A service hatch on a robot's shoulder must be kept dust- and splash-tight under a sheet metal lid. The seat is bent: from a ridge it runs level to the front and falls away at 25° to the back. Measured from the ridge along each face, the hatch reaches 45 mm forward and 105 mm back; it is 82 mm wide with 22 mm corners. The seat allows 54 mm forward and 102 mm of width, and ends behind in a round, 122 mm back at the centre and 109 mm at the sides. M3 screws pass at 45 mm forward, 42 to each side, and behind the ridge at 24 mm (45.5 to each side), 80 mm (46 to each side) and 114 mm (centre). The lid stands 1.7 mm off the seat. 300 robots a year use one each.

The ridge is the likely leak, so the gasket should cross it unbroken. Rubber sheet does that by itself: cut flat in one piece, it folds over a 25° ridge without forming.

I take 2 mm NBR, squeezed by 15% to the 1.7 mm gap. The frame is 99.6 mm wide, and reaches 53 mm forward and 121.5 mm back. Round the 82 mm hatch that leaves 8.8 mm of rubber at the sides, 8 mm in front and nearly 17 mm at the back.

Seven Ø3.4 holes let the lid's screws through, and they also hold the gasket in place while the lid goes on. The side holes sit towards the outer edge, with at least 2.8 mm of rubber between them and the hatch. That inner strip is what seals. It is the seal's narrowest place, so the holes have to be cut with the outline and not punched later by hand.

The part in FreeCAD (millimetres):

```python
"""Shoulder lid gasket."""

import math

import FreeCAD as App
import Part
from FreeCAD import Vector

GASKET, SQUEEZED = 2, 1.7  # NBR of 50 Shore A, free and under its screws at their torque
CLEARANCE = {2: 2.4, 3: 3.4, 4: 4.5, 5: 5.5, 6: 6.6, 8: 9}


def both(*points):
    """Points and their mirror images in the x axis."""
    return [(x, side * y) for x, y in points for side in ((1, -1) if y else (1,))]


def oblong(x0, x1, half, radius, z, thick):
    """A plate with the outline of a rounded rectangle."""
    plate = Part.makeBox(x1 - x0, 2 * half, thick, Vector(x0, -half, z))
    corners = [e for e in plate.Edges if abs(e.CenterOfMass.z - z - thick / 2) < 0.01]
    return plate.makeFillet(radius, corners)


TURRET_HALF = 68
LID_KNEE = -3
LID_SLOPE = 25
LID_R = 4
LID_FRONT, LID_HALF = 53, 50  # the lid's reach ahead of the ridge, its half width
HATCH_BACK, HATCH_FRONT, HATCH_HALF = -98, 42, 41  # under the lid
LID_LEVEL_SCREWS, LID_SLANT_SCREWS = both((45, 42)), both((-80, 46), (-24, 45.5), (-114, 0))
LID_BACK, LID_CORNER, LID_RIM = -121.5, -97, 8  # along the slant


def lid_blanks(thick, lift, radius):
    """The level and the slanted part of the shoulder lid's gasket, each flat and up to the bend."""
    bend, half = (radius - lift) * math.tan(math.radians(LID_SLOPE / 2)), TURRET_HALF - 0.5
    opening = oblong((HATCH_BACK - LID_KNEE) / math.cos(math.radians(LID_SLOPE)), HATCH_FRONT - LID_KNEE,
                     HATCH_HALF, 22, lift - 1, thick + 2)
    strip = Part.makeBox(-2 * LID_BACK + 2, 2 * LID_HALF - 0.4, thick + 2,
                         Vector(LID_BACK - 1, 0.2 - LID_HALF, lift - 1))

    front = Part.makeBox(LID_FRONT - bend, 2 * LID_HALF, thick, Vector(bend, -LID_HALF, lift))
    corners = [e for e in front.Edges
               if e.CenterOfMass.x > LID_FRONT - 0.01 and abs(e.CenterOfMass.y) > LID_HALF - 0.01]
    front = front.makeFillet(LID_RIM, corners)

    edge = [Vector(x, y, lift) for x, y in
            ((LID_CORNER, half), (-bend, half), (-bend, -half), (LID_CORNER, -half))]
    arc = Part.Arc(edge[-1], Vector(LID_BACK, 0, lift), edge[0]).toShape()
    outline = Part.Wire(Part.makePolygon(edge).Edges + [arc])
    back = Part.Face(outline).extrude(Vector(0, 0, thick))

    blanks = []
    for shape, screws in ((front, LID_LEVEL_SCREWS), (back, LID_SLANT_SCREWS)):
        holes = [Part.makeCylinder(CLEARANCE[3] / 2, thick + 2, Vector(x, y, lift - 1)) for x, y in screws]
        blanks.append(shape.cut([opening] + holes).common(strip))
    return blanks, bend


def bent_lid(thick, lift, radius):
    """The ridge of the shoulder's seat is the origin."""
    (front, back), bend = lid_blanks(thick, lift, radius)
    ends = [f for f in front.Faces if abs(f.CenterOfMass.x - bend) < 0.001]
    bends = [f.revolve(Vector(bend, 0, lift - radius), Vector(0, -1, 0), LID_SLOPE) for f in ends]
    slant = back.rotated(Vector(0, 0, 0), Vector(0, 1, 0), -LID_SLOPE)
    return front.multiFuse(bends + [slant]).removeSplitter()


LID_GASKET_SHEET = (GASKET, (SQUEEZED - GASKET) / 2, LID_R - GASKET)

result = bent_lid(*LID_GASKET_SHEET)
Part.show(result)
```
